If the shoulder axis of a palletising robot runs past its range, this part must stop the arm once and then be thrown away. It sits on a cast lug with an M20 thread 24 mm deep, and an iron nose 58 mm wide strikes it, 241 mm from the axis, bringing up to 6 kJ. The nose's face lies along a radius: at first contact it leans 10.5° to the lug's face, and the gap between them widens outward from 79 to 90 mm. The hall is dusty at 5 to 40 °C, and 800 are needed a year besides spares.

A part that is used once should be cheap, quick to change and softer than the castings on either side. Acetal rod, turned to shape, does that: it yields and absorbs the energy, where a spring would throw the arm back.

The body is a plain cylinder, 50 mm across and 80 mm long. The nose meets its inner edge first, and comes square to it as the arm turns on, at half the length. Taking 85 MPa as its crushing stress, squeezing it to half length absorbs 85 x 157,000 mm³ x ln 2 = 9.2 kJ. The 6 kJ asked crush it by about 29 mm, with some 260 kN at the end. The stress under impact is still to be tested.

A 20 mm long M20 spigot screws into the lug. The 5 mm relief at its root lets the shoulder seat flat, so the blow goes into the lug's face and not into the thread.

The model, in CadQuery:

```python
"""Shoulder buffer."""

import cadquery as cq

# A turned shape along z: steps of (diameter, z at which it ends)
start = -20
outer = [(20, 0), (50, 80)]
groove = (16.4, -5, 0)  # (diameter, from, to), outside
chamfer = 1.5

(stud_d, stud_end), (buffer_d, buffer_end) = outer
groove_d, groove_start, groove_end = groove

buffer = (
    cq.Workplane("XY", origin=(0, 0, stud_end))
    .circle(buffer_d / 2)
    .extrude(buffer_end - stud_end)
    .edges("%CIRCLE")
    .chamfer(chamfer)
)

stud = (
    cq.Workplane("XY", origin=(0, 0, start))
    .circle(stud_d / 2)
    .extrude(groove_start - start)
    .faces("<Z")
    .edges()
    .chamfer(chamfer)
)

neck = (
    cq.Workplane("XY", origin=(0, 0, groove_start))
    .circle(groove_d / 2)
    .extrude(groove_end - groove_start)
)

result = buffer.union(neck).union(stud)
```
